Chain tension on a combat robot is set by track rollers that are moved along slots in a steel plate. This is the stub on which one roller sits.

- Roller: 12 mm bore, 15 mm wide, with inner-ring cheeks 23 mm across.
- A loose 4 mm thick washer with a 12.1 mm bore lies between roller and plate and spans the slot.
- Plate: 4.76 mm thick, with a 9 mm wide slot. Only an M8 screw may pass through it, tightened from the far side.
- A gear's face turns 6.6 mm beyond the roller's free side and must not be touched.
- Chain load: up to 1.9 kN across the roller's middle.
- Roller and washer must be clamped firmly once the tension is set.

Four a year are required.

Roller and washer together are 19 mm long. I make the pin 18.5 mm, half a millimetre short, so the screw pulls the head against the roller's inner ring and clamps the whole stack to the plate. A longer pin would bottom on the plate and leave the roller loose.

The pin is 11.98 mm in diameter for an easy fit in the 12 mm bore. Its head is 20 mm across, so it bears on the 23 mm cheek, and only 3 mm thick. That leaves 3.6 mm to the turning gear.

A plain round head would give nothing to hold: the pin could turn with the screw and leave the roller loose. So the head has two flats milled 17 mm apart, and a thin spanner, under 6 mm thick, holds it from the edge, between roller and standing gear. Beside the pin, the flats still leave 2.5 mm of head to bear on the cheek.

The load acts 4 + 7.5 = 11.5 mm from the plate: 1.9 kN gives 22 N m. With the M8 thread taken right through, the section still has 135 mm³, so the stress is about 162 MPa. C45 carries that without heat treatment.

It is turned from bar, tapped and parted off, with a small chamfer to lead it into the roller. The flats are milled last.

CAD program (FreeCAD, mm):

```python
"""Roller pin."""

import FreeCAD as App
import Part
from FreeCAD import Vector

ROLLER_BORE = 12
PIN_HEAD = 20
PIN_HEAD_T = 3
PIN_FLATS = 17  # across the head, for a thin spanner
PIN_L = 18.5

PIN_D = ROLLER_BORE - 0.02
CHAMFER = 0.5

head_chamfer = Part.makeCone(PIN_HEAD / 2 - CHAMFER, PIN_HEAD / 2, CHAMFER, Vector(0, 0, -PIN_HEAD_T))
head = Part.makeCylinder(PIN_HEAD / 2, PIN_HEAD_T - CHAMFER, Vector(0, 0, CHAMFER - PIN_HEAD_T))
shank = Part.makeCylinder(PIN_D / 2, PIN_L - CHAMFER)
shank_chamfer = Part.makeCone(PIN_D / 2, PIN_D / 2 - CHAMFER, CHAMFER, Vector(0, 0, PIN_L - CHAMFER))

part = head_chamfer.multiFuse([head, shank, shank_chamfer])
part = part.cut(Part.makeCylinder(8 / 2, PIN_HEAD_T + PIN_L + 2, Vector(0, 0, -PIN_HEAD_T - 1)))

# the seams of the head go to +y, where the flat removes them
part.rotate(Vector(0, 0, 0), Vector(0, 0, 1), 90)

flats = Part.makeBox(2 * PIN_HEAD, PIN_FLATS, 3 * PIN_L, Vector(-PIN_HEAD, -PIN_FLATS / 2, -1.5 * PIN_L))
part = part.common(flats)  # cuts only the head; the shank is thinner

result = part
Part.show(result)
```
